This panel closes the front, and another the rear, of a ventilated transformer case. It also lets the warm air out at the top.

Requirements, with heights from the floor and widths from the case's middle:
- It lies on the flat front flanges of the two side walls, which begin 25 mm up, as does the case's floor. M6 threads sit there at ±249 mm, 122, 262 and 642 mm high.
- Each flange has a slit from 664 to 671 mm high, reaching out to 257.5 mm, through which the panel may pass inward.
- A lid lies above, underside at 771.5 mm. Its lip hangs 57.5 mm ahead of the flanges, down to 747 mm.
- At least 190 cm2 of opening, shaded from rain at up to 60 degrees from the vertical and closed to a 12 mm finger, for IP23.
- It comes off with a hand tool.
- 2,000 a year, indoors and under canopies.

The openings need shade, so I set them back under the lid. The panel rises upright to 666 mm, then leans inward by 40 degrees for 128 mm, through the slits. Drips run down this slope to the outside. The lid's lip shades the lowest slot end, 50 mm from the bend, to about 64 degrees from straight ahead. With a start at 35 mm it would be about 56 degrees, and rain at 60 degrees would enter the lowest 7 mm of the lower slots. Rain that slants in under the lid's ends has a shorter way to the slots: there the shade reaches about 61 degrees, where a start at 45 mm would give only 57.

There are 2 rows of 38 slots, 9.5 x 30 mm, which open about 216 cm2 and stop a 12 mm finger. At 12.7 mm pitch the webs are 3.2 mm, about twice the sheet, so they survive punching. The slots start 50 mm from the bend, well clear of its stretch, and leave 12 mm of sheet above the upper row.

A turret punch makes all the slots with one tool in 1.5 mm DC01, and a brake makes the single bend; powder coat follows. The width of 514 mm leaves 0.5 mm at each slit's end. The slope hooks the top in place, and six screws in 8 mm holes hold the rest.

The model, in build123d:

```python
"""Cover."""

from math import cos, radians, sin
from build123d import *

SHEET = 1.5
PLATE = 3
CLEAR = {6: 8, 8: 9, 10: 11}  # clearance holes by thread; those of the case screws take up the lid's play
SIDES = (-1, 1)
COVER_W, COVER_Z, KNEE_Z = 514, 23, 666
COVER_SCREW_X, COVER_SCREW_Z = 249, (122, 262, 642)
SLOPE_L, SLOPE_ANGLE = 128, 40
SLOT_W, SLOT_L, SLOT_R = 9.5, 30, 1
SLOT_PITCH, SLOT_COUNT, SLOT_START = 12.7, 38, 50  # the start keeps the slots in the lid's shade
SLOT_ROWS, ROW_PITCH = 2, 36
SLOPE = Plane((0, -SHEET / 2, KNEE_Z), (1, 0, 0), (0, -cos(radians(SLOPE_ANGLE)), sin(radians(SLOPE_ANGLE))))
COVER_LINE = [(-SHEET / 2, COVER_Z), (-SHEET / 2, KNEE_Z), tuple(SLOPE.from_local_coords((0, SLOPE_L)))[1:]]
Y = Vector(0, 1, 0)
COVER_HOLES = [((s * COVER_SCREW_X, -SHEET, z), Y, CLEAR[6]) for s in SIDES for z in COVER_SCREW_Z]
VENT_MIDDLE = (0, SLOT_START + (SLOT_L + (SLOT_ROWS - 1) * ROW_PITCH) / 2)


def facing(point, way):
    return Plane(point, z_dir=way).location


def folded(line, thickness, plane, length):
    """Sheet bent along a middle line, reaching equally far to both sides of the plane."""
    with BuildPart() as sheet:
        with BuildSketch(plane):
            with BuildLine():
                FilletPolyline(*line, radius=1.5 * thickness)
            trace(line_width=thickness)
        extrude(amount=length / 2, both=True)
    return sheet.part


def pierce(holes):
    """Cuts holes through one wall of the piece that is being built."""
    for point, way, d in holes:
        with Locations(facing(point, way)):
            Cylinder(d / 2, 4 * PLATE, mode=Mode.SUBTRACT)


with BuildPart() as cover:
    add(folded(COVER_LINE, SHEET, Plane.YZ, COVER_W))
    pierce(COVER_HOLES)
    with BuildSketch(SLOPE):
        with Locations(VENT_MIDDLE), GridLocations(SLOT_PITCH, ROW_PITCH, SLOT_COUNT, SLOT_ROWS):
            RectangleRounded(SLOT_W, SLOT_L, SLOT_R)
    extrude(amount=SHEET, both=True, mode=Mode.SUBTRACT)

result = cover.part
```
